An upright bracket hangs under a robot's base plate and carries a gearbox, a motor and a swinging arm. Sideways forces tip it across its face with up to 400 N m. Design the brace that stiffens the corner; one sits on each side of the bracket and takes half.

Datum is the corner where plate and bracket meet. The bracket is 20 mm thick and has two 6.6 mm holes for each brace, 14 and 40 mm below the plate, for M6 × 30 cap screws from its far side. The two braces stand 13 mm out of line, centre to centre, so that each one's 10 mm screw heads sit beside the other. The plate is 11.5 mm thick here, with a countersunk hole for an M6 × 25 screw, 50 mm out from the bracket. Its milled pad runs 78 mm out and is 18 mm wide. Weight counts. We build 900 a year.

Each brace carries 200 N m in its own plane, so a flat plate on edge is the right shape. I cut it by laser from 12 mm 6061-T6 with stock on two edges. Those two are then milled square to each other, because they brace the bracket at a right angle.

It runs 75 mm along the plate and 54 mm down the bracket. The lower edge slopes up to a 14 mm toe, since the moment falls off outward; its corners are rounded to 8 mm.

At the bracket the section is 54 × 12 mm less two M6 holes, with a modulus of about 5470 mm³. That gives 200,000/5470 = 37 MPa.

All three threads are 15 mm deep. The plate's screw goes in 13.5 mm and the bracket's two go in 10 mm, so none bottoms.

The part in build123d (millimetres):

```python
"""Gusset. x = 0 lies on the bracket and y = 0 on the plate."""

import math
from build123d import *

PITCH = {3: 0.5, 4: 0.7, 5: 0.8, 6: 1, 8: 1.25, 16: 2}
DRILL_POINT = 140
GUSSET_T, GUSSET_L, GUSSET_H, GUSSET_TOE, GUSSET_FOOT, GUSSET_ROUND = 12, 75, 54, 14, 30, 8
GUSSET_M, GUSSET_TOP_SCREW = 6, 50
GUSSET_SIDE_SCREWS, GUSSET_THREAD = (14, 40), 15
CUT = Mode.SUBTRACT


def facing(origin, way):
    """A place whose z points along way."""
    return Plane(origin, z_dir=way).location


def spun(points):
    """A solid of revolution about z from its half section (r, z)."""
    with BuildPart(mode=Mode.PRIVATE) as solid:
        with BuildSketch(Plane.XZ) as section:
            Polygon(*points, align=None)
        revolve(section.sketch, Axis.Z)
    return solid.part


def point_length(d):
    return d / 2 / math.tan(math.radians(DRILL_POINT / 2))


def tap_drill(m):
    return round(m - PITCH[m] + 0.01, 1)


def tapped(m, depth):
    """A blind thread below z = 0, drilled three pitches deeper."""
    core, floor = tap_drill(m), depth + 3 * PITCH[m]
    return spun([(0, 0), (m / 2, 0), (m / 2, -depth), (core / 2, -depth), (core / 2, -floor), (0, -floor - point_length(core))])


def gusset_outline():
    with BuildSketch(mode=Mode.PRIVATE) as outline:
        Polygon((0, 0), (0, -GUSSET_H), (GUSSET_FOOT, -GUSSET_H), (GUSSET_L, -GUSSET_TOE), (GUSSET_L, 0), align=None)
        fillet([v for v in outline.vertices() if v.X > 1 and v.Y < -1], GUSSET_ROUND)
    return outline.sketch


with BuildPart() as gusset:
    extrude(gusset_outline(), GUSSET_T / 2, both=True)
    with Locations(facing((GUSSET_TOP_SCREW, 0, 0), (0, 1, 0)), *[facing((0, -down, 0), (-1, 0, 0)) for down in GUSSET_SIDE_SCREWS]):
        add(tapped(GUSSET_M, GUSSET_THREAD), mode=CUT)

result = gusset.part
```
